- Holds the four plug pairs at which a robot's wrist cables part from those of its arm, so that the forearm can come off.
- It covers an opening, 28 × 74 mm, in an aluminium wall. Datum: the opening's centre.
- Fixing: two M4 threads in the wall, 45 mm above and below the centre.
- Plugs: snap-in panel type for sheet. Two have 2 × 3 pins and need 11 × 8 mm; two have 2 × 4 pins and need 14 × 8 mm. Fingers must get between them.
- Room: 26 mm to each side, 54 mm up, where the head of an M6 screw stands on the wall, and 60 mm down. A belt pulley turns beyond one side.
- Load: hand force when plugging and unplugging.
- Under a closed cover, dry.
- Make 400 a year.

Snap-in plugs want thin, stiff sheet with clean openings, so I choose 1.5 mm DC01, laser-cut and zinc plated. A separate plate also keeps these small square openings out of the thick wall.

The four openings stand in one column, 17 mm apart. That leaves 9 mm of steel between neighbours, room for fingertips and enough to carry a push. From end to end the column measures 59 mm, inside the 74 mm opening, so no plug body meets the wall.

The larger plugs sit in the middle and the smaller ones outside. The outline is 38 × 102 mm: it overlaps the opening by 5 mm at the sides and 14 mm at the ends, where two 4.5 mm holes take the screws. It stays well clear of the pulley.

CAD program (build123d, mm):

```python
"""Plug plate."""

import math
from dataclasses import dataclass
from build123d import *

Z = Vector(0, 0, 1)
CLEARANCE = {3: 3.4, 4: 4.5, 5: 5.5, 6: 6.6, 8: 9, 10: 11, 12: 13.5, 14: 15.5}


def polar(radius, angle, centre=(0, 0)):
    return centre[0] + radius * math.cos(math.radians(angle)), centre[1] + radius * math.sin(math.radians(angle))


def ring(count, circle, start=0, centre=(0, 0)):
    return [polar(circle / 2, start + 360 * k / count, centre) for k in range(count)]


def at_z(z, spots):
    return [Vector(u, v, z) for u, v in spots]


def corners(*points):
    """An outline is a list of circles (u, v, radius) that a band runs round anticlockwise; hollow corners have a negative radius. This one is a polygon with rounded corners."""
    circles = []
    for before, (u, v, radius), after in zip(points[-1:] + points[:-1], points, points[1:] + points[:1]):
        a, b = (Vector(p[0] - u, p[1] - v).normalized() for p in (before, after))
        centre = Vector(u, v) + (a + b) * (radius / abs(a.cross(b).Z))
        circles.append((centre.X, centre.Y, math.copysign(radius, b.cross(a).Z)))
    return circles


def oblong(u0, u1, v0, v1, radius):
    return corners((u0, v0, radius), (u1, v0, radius), (u1, v1, radius), (u0, v1, radius))


def around(spots, radius):
    return [(u, v, radius) for u, v in spots]


def arcs(outline):
    """For each circle of an outline: where the band meets it, the middle of its arc, and where the band leaves."""
    leaves = [math.degrees(math.atan2(b[1] - a[1], b[0] - a[0]) + math.asin((a[2] - b[2]) / math.dist(a[:2], b[:2]))) - 90 for a, b in zip(outline, outline[1:] + outline[:1])]
    found = []
    for (u, v, radius), start, end in zip(outline, leaves[-1:] + leaves[:-1], leaves):
        sweep_angle = (end - start) % 360 if radius >= 0 else -((start - end) % 360)
        found.append([polar(radius, start + sweep_angle * share, (u, v)) for share in (0, 0.5, 1)])
    return found


def band(outline, at=at_z, level=0):
    if len(outline) == 1:
        a, b, c, d = at(level, ring(4, 2 * outline[0][2], 0, outline[0][:2]))
        return Wire.make_circle(outline[0][2], Plane((a + c) / 2, a - c, (a - c).cross(b - d)))
    bends, edges = [at(level, arc) for arc in arcs(outline)], []
    for bend, following in zip(bends, bends[1:] + bends[:1]):
        if (bend[0] - bend[2]).length > 1e-6:
            edges.append(Edge.make_three_point_arc(*bend))
        edges.append(Edge.make_line(bend[2], following[0]))
    return Wire(edges)


def spun(profile, axis=Z, origin=(0, 0, 0)):
    """A body of revolution from points (radius, height)."""
    section = Face(Wire.make_polygon([(radius, 0, height) for radius, height in profile]))
    return Solid.revolve(section, 360, Axis.Z).moved(Plane(origin, z_dir=axis).location)


@dataclass
class Flat:
    """A flat piece on z = 0: its outline, round holes (u, v, radius), other openings, and round lugs that stand into them."""
    thick: float
    outline: list
    holes: list = ()
    openings: list = ()
    lugs: list = ()

    def sketch(self):
        with BuildSketch() as blank:
            add(Face(band(self.outline)))
            for opening in self.openings:
                add(Face(band(opening)), mode=Mode.SUBTRACT)
            for circles, mode in ((self.lugs, Mode.ADD), (self.holes, Mode.SUBTRACT)):
                for u, v, radius in circles:
                    with Locations((u, v)):
                        Circle(radius, mode=mode)
        return blank.sketch


def plate(flat):
    extrude(flat.sketch(), flat.thick, dir=Z)


def passing(spots, size):
    return around(spots, CLEARANCE[size] / 2)


def machine(*features):
    for feature in features:
        add([spun(feature.profile(), feature.out, point) for point in feature.points], mode=Mode.SUBTRACT, clean=False)


PLUG_PITCH = 17
PLUG_PLATE_BOLTS = ring(2, 90, 90)
THIN = 1.5
WRIST_PLUGS = {name: ((k - 1.5) * PLUG_PITCH, columns) for k, (name, columns) in enumerate((("J5 power", 3), ("J5 signal", 4), ("J6 signal", 4), ("J6 power", 3)))}  # place, and pins in a row
PLUG_PLATE = Flat(THIN, oblong(-19, 19, -51, 51, 5), passing(PLUG_PLATE_BOLTS, 4),
                  [oblong(-1.5 * pins - 1, 1.5 * pins + 1, v - 4, v + 4, 0) for v, pins in WRIST_PLUGS.values()])  # cut out for Micro-Fit 3.0 panel plugs


def sheet_piece(flat, *features):
    with BuildPart() as piece:
        plate(flat)
        machine(*features)
    return piece.part


result = sheet_piece(PLUG_PLATE)
```
